Four tie rods hold an air cylinder together: they clamp its barrel between a base and a cover. This is the rod, used at each corner of a 56.5 mm square. Heights count from the base's top face.

- Base: 13 mm thick, M6 threads right through; nothing may stick out below, where other screws need access.
- Barrel: 128 mm long, with a 9.6 mm channel for each rod. It slides on after the rods are tight.
- Cover: 4 mm thick, 6.6 mm holes. An M6 × 14 screw enters each rod from above and must press the cover onto the barrel, not onto the rod.
- Load: 630 N a rod, from 7 bar on the 67.6 mm seal circle.
- Surroundings: workshop air, bakes at 200 °C.
- 4,000 a year.

Each rod carries tension only. It is turned from 9 mm bright bar in 303, which cuts easily and does not rust; the bar's own surface serves as the outside and leaves 0.3 mm all round in the channel.

The body is 127.7 mm long, 0.3 mm short of the barrel, so the cover screws clamp the barrel before the cover can touch the rod.

Below, an M6 stud end 12 mm long stays inside the 13 mm base. A relief 2 mm long and 4.6 mm across lets the shoulder seat fully. That is the weakest section: 630 N / 16.6 mm² = 38 MPa from the air, low for this steel.

At the top, the M6 thread is 12 mm deep. The screw reaches just under 10 mm into it, so it cannot bottom.

Four flats, 8 mm across, give a spanner its hold while the rod still stands free.

CAD program (build123d, mm):

```python
"""Guide shaft."""

from build123d import *

TAP_DRILL = {3: 2.5, 4: 3.3, 6: 5, 8: 6.8}
RELIEF_D, RELIEF_W = {6: 4.6, 8: 6.3}, 2  # thread reliefs
FLANGE_D = 165
BARREL_X = 280
COVER_X = 408
SHAFT_D = 9
SHAFT_AF = 8
SHAFT_SQUARE = (14, 22)
SHAFT_THREAD = 12
CUT = Mode.SUBTRACT


def disc(d, z0, z1, mode=Mode.ADD):
    with Locations((0, 0, (z0 + z1) / 2)):
        Cylinder(d / 2, abs(z1 - z0), mode=mode)


def block(xs, ys, zs, mode=Mode.ADD):
    with Locations(tuple(sum(span) / 2 for span in (xs, ys, zs))):
        Box(*(abs(b - a) for a, b in (xs, ys, zs)), mode=mode)


def both(size):
    return -size / 2, size / 2


def tapped(d, mouth, end):
    """A blind thread, with the tap drill's hole half a diameter deeper."""
    disc(d, mouth, end, CUT)
    disc(TAP_DRILL[d], mouth, end + (d if end > mouth else -d) / 2, CUT)


def groove(root, z0, z1):
    disc(2 * FLANGE_D, z0, z1, CUT)
    disc(root, z0, z1)


def rims(piece, *circles):
    """The round edges of these (diameter, height)."""
    return [e for e in piece.edges().filter_by(GeomType.CIRCLE)
            if any(abs(2 * e.radius - d) < 0.1 and abs(e.arc_center.Z - z) < 0.01 for d, z in circles)]


length = COVER_X - BARREL_X - 0.3  # short of the cover, so that the barrel is clamped
with BuildPart() as p:
    disc(SHAFT_D, 0, length)
    disc(6, -SHAFT_THREAD, 0)
    chamfer(rims(p, (6, -SHAFT_THREAD)), 0.7)
    groove(RELIEF_D[6], -RELIEF_W, 0)
    with PolarLocations(SHAFT_AF / 2, 4):
        block((0, SHAFT_D), both(SHAFT_D), SHAFT_SQUARE, CUT)
    tapped(6, length, length - SHAFT_THREAD)

result = p.part
```
